- The fixed part of a small outrunner motor on a drone: it joins stator and bearings to the arm.
- Datum: motor axis, z up from the arm's top face.
- Arm: 5 mm thick, four M3 x 8 screws from below on a 19 mm circle.
- Bearings: two 685 (5 x 11 x 5 mm). The lower one's bottom face is at z 2.5, the upper one's top face at z 14.5.
- Stator: 13 mm bore, 7 mm high, underside at z 7. Its windings hang down to z 5.3 from radius 8.4 outward, and three leads must get out.
- A rotating ring, 30.8 mm inside, comes down to z 5.
- Loads: 20 N of lift, 0.33 N m of torque, 21,500 rpm.
- Quantity: 12,000 a year.

Both bearing seats and the stator's seat must share one axis, so this is a turned piece. 7075 gives strong threads and a stiff thin tube.

The seats are bored to 10.99 mm for a light press. Between them a step of 9.5 mm bore and 2 mm height stops both bearings, so their positions come from the metal. The tube is 12.96 mm outside, which leaves 0.02 mm a side for glue, and its wall is 1 mm. Peak torque puts 51 N on 286 mm² of glue, or 0.18 MPa. A 15 mm shoulder at z 7 sets the stator's height.

The foot is 27 mm across and 4 mm thick, which stays 1.3 mm under the windings. The arm's screws reach 3 mm into its threads. Four notches, 8 mm wide, make it a cross and save mass; the leads leave by one of them.

CAD program (build123d, mm):

```python
"""Motor base. Cross-shaped foot with the bearing tube; the leads leave by one notch."""

from build123d import *

MOTOR_PCD = 19
BASE_D, BASE_T, BASE_NOTCH, NOTCH_R, BASE_ROOT, SHOULDER_D, TUBE_D, TUBE_TOP = 27, 4, 8, 2.5, 8.5, 15, 12.96, 14.5
BEARING_W = 5
BEARING_SEAT = 10.99
STEP_BORE = 9.5
BEARING_Z = (2.5, TUBE_TOP - BEARING_W)
STATOR_Z = 7


def turned(profile):
    """A profile of (radius, z), revolved about z."""
    return Solid.revolve(Face(Wire.make_polygon([(r, 0, z) for r, z in profile])), 360, Axis.Z)


low, high, seat = BEARING_Z[0] + BEARING_W, BEARING_Z[1], BEARING_SEAT / 2
with BuildPart() as base:
    add(turned([(seat + 0.3, 0), (BASE_D / 2 - 0.3, 0), (BASE_D / 2, 0.3), (BASE_D / 2, BASE_T - 1), (BASE_D / 2 - 1, BASE_T), (SHOULDER_D / 2, BASE_T),
                (SHOULDER_D / 2, STATOR_Z), (TUBE_D / 2, STATOR_Z), (TUBE_D / 2, TUBE_TOP - 0.3), (TUBE_D / 2 - 0.3, TUBE_TOP), (seat + 0.3, TUBE_TOP),
                (seat, TUBE_TOP - 0.3), (seat, high), (STEP_BORE / 2, high), (STEP_BORE / 2, low), (seat, low), (seat, 0.3)]))
    with BuildSketch():
        with PolarLocations(BASE_ROOT + BASE_D / 2, 4):
            RectangleRounded(BASE_D, BASE_NOTCH, NOTCH_R)
        with PolarLocations(MOTOR_PCD / 2, 4, 45):
            Circle(1.5)
    extrude(amount=BASE_T, mode=Mode.SUBTRACT)

result = base.part
```
